A scissor lift has twelve pivots that run in plastic bushes. Design the seat that holds a bush in an arm: 480 a year.

The arm is a steel tube 25 mm wide with 2 mm walls. A 28 mm hole goes through both walls, and the seat is to be fixed in it permanently. The bush is 20 mm outside and is pressed in. Its 28 mm flange, 2 mm thick, faces the neighbouring arm. Between the two arms are 11.5 mm: the flange, 2 mm of shims, 0.5 mm of play, and the rest shared equally by this seat and the pin's seat opposite. The bush is 32 mm long under its flange and should be held over its full length. The pin's load is at most 2.3 kN across the axis. The seat must end up square to the arm, with a true bore.

Turned S235 welds to the arm without trouble, and 480 simple sleeves a year suit a bar lathe.

Of the 11.5 mm between the arms, 7 mm is left for the two seats, so each gets a collar of 3.5 mm. The collar is 32 mm across and rests on the arm's wall round the 28 mm hole. That sets both depth and squareness before welding.

The body is 27.7 mm in diameter, so it drops into the hole with 0.3 mm of play. The whole piece is 32 mm long, the length of the bush. It passes both walls and stands out 3.5 mm on the far side, which gives the second weld an edge.

The lathe bores the sleeve to 19.7 mm, with small lead-ins for pressing. After welding, a reamer opens the bore to 20 mm and takes out the warp; a sleeve turned to 20 mm at once would leave it nothing to cut. The program draws the sleeve as turned. The wall of nearly 4 mm keeps the bore stiff. At 2.3 kN the load spreads over 20 × 32 mm, under 4 MPa.

CAD program (FreeCAD, mm):

```python
"""Bush boss."""

import FreeCAD as App
import Part
from FreeCAD import Vector

arm_w = 25
boss_d = 28
boss_play = 0.3
boss_collar_d = 32
boss_collar = 3.5
bush_d = 20
ream_stock = 0.3  # on the bore's diameter, reamed out after welding
boss_l = arm_w + 2 * boss_collar


def turned(profile):
    """Revolves (radius, z) corners about z."""
    points = [Vector(r, 0, z) for r, z in profile]
    face = Part.Face(Part.makePolygon(points + points[:1]))
    return face.revolve(Vector(0, 0, 0), Vector(0, 0, 1), 360)


def sleeve_profile(outside, inside, length, edge=0.5):
    """Outside and inside of a sleeve from z = 0 up, with a lead-in at every edge."""
    ro, ri = outside / 2, inside / 2
    return ([(ro - edge, 0), (ro, edge), (ro, length - edge), (ro - edge, length)],
            [(ri + edge, length), (ri, length - edge), (ri, edge), (ri + edge, 0)])


boss_r = (boss_d - boss_play) / 2
boss_outside = [(boss_collar_d / 2 - 0.5, 0), (boss_collar_d / 2, 0.5), (boss_collar_d / 2, boss_collar), (boss_r, boss_collar), (boss_r, boss_l - 0.5), (boss_r - 0.5, boss_l)]
bore = bush_d - ream_stock

result = turned(boss_outside + sleeve_profile(boss_d, bore, boss_l)[1])
Part.show(result)
```
